- Small side connection on the pumping port of a vacuum furnace. Four on each port take two gauges and two valves: 80 a year.
- Datum: the axis of the port's tube, which is 159 mm outside and 153 mm inside. The stub stands square to it in a 28 mm hole.
- Its outer end must be a KF25 connection: a centring ring with a 26 mm lip, 2 mm high, and a clamp for a 40 mm flange with a 15° back. The clamp reaches 6 mm behind the sealing face.
- The port's own end flange has a rim of 112.5 mm radius. Its M10 bolts, on 100 mm radius, are put in from the stub's side and must stay within reach.
- It carries up to 0.7 kg, with the centre of mass about 85 mm beyond its face.
- Vacuum to 1.3e-5 mbar, then argon at up to 20 kPa over the atmosphere.

Tube and flange are one piece here, turned from 304 bar. A flange welded to a tube would add another seam that could leak, on each of 80 pieces a year. The sealing face and the ring's 26.2 mm recess are cut in one chucking, so they are square and concentric.

The stub is 50 mm long and ends 125 mm from the port's axis. The clamp's inner side is then at 119 mm, outside the 112.5 mm rim, and doesn't stand in the way of the M10 bolts. The other end reaches up to 1.5 mm into the port's bore, where it can be welded.

The bore is 24 mm and the tube 27.9 mm outside, which slips into the 28 mm hole. That leaves a wall of 1.95 mm. A 0.7 kg unit held out level bends it by 7 N x 130 mm = 0.9 N m; on 965 mm³ that is 0.9 MPa.

CAD program (build123d, mm):

```python
"""Port stub. The origin is the middle of its sealing face, and z points outward; the port's axis crosses z at -125."""

from build123d import *

BRAZE_GAP = 0.1
KF_TUBE, KF_BORE = 28, 24  # KF25
STUB_R = 125


def spin(profile, place=Location(), mode=Mode.ADD, arc=360):
    """Revolves (radius, height) points about the z of place."""
    with BuildSketch(Plane(place * Location(Plane.XZ))) as half:
        Polygon(*profile, align=None)
    revolve(half.sketch, Axis.Z.located(place), arc, mode=mode)


def kf_flange(place, length):
    """A KF25 flange that faces along the z of place, on its tube."""
    bore, tube = KF_BORE / 2, (KF_TUBE - BRAZE_GAP) / 2
    spin([(bore, -length), (tube, -length), (tube, -4.6), (20, -3), (20, 0), (13.1, 0), (13.1, -2.5), (bore, -2.5)], place)


with BuildPart() as stub:
    kf_flange(Location(), STUB_R - 75)

result = stub.part
```
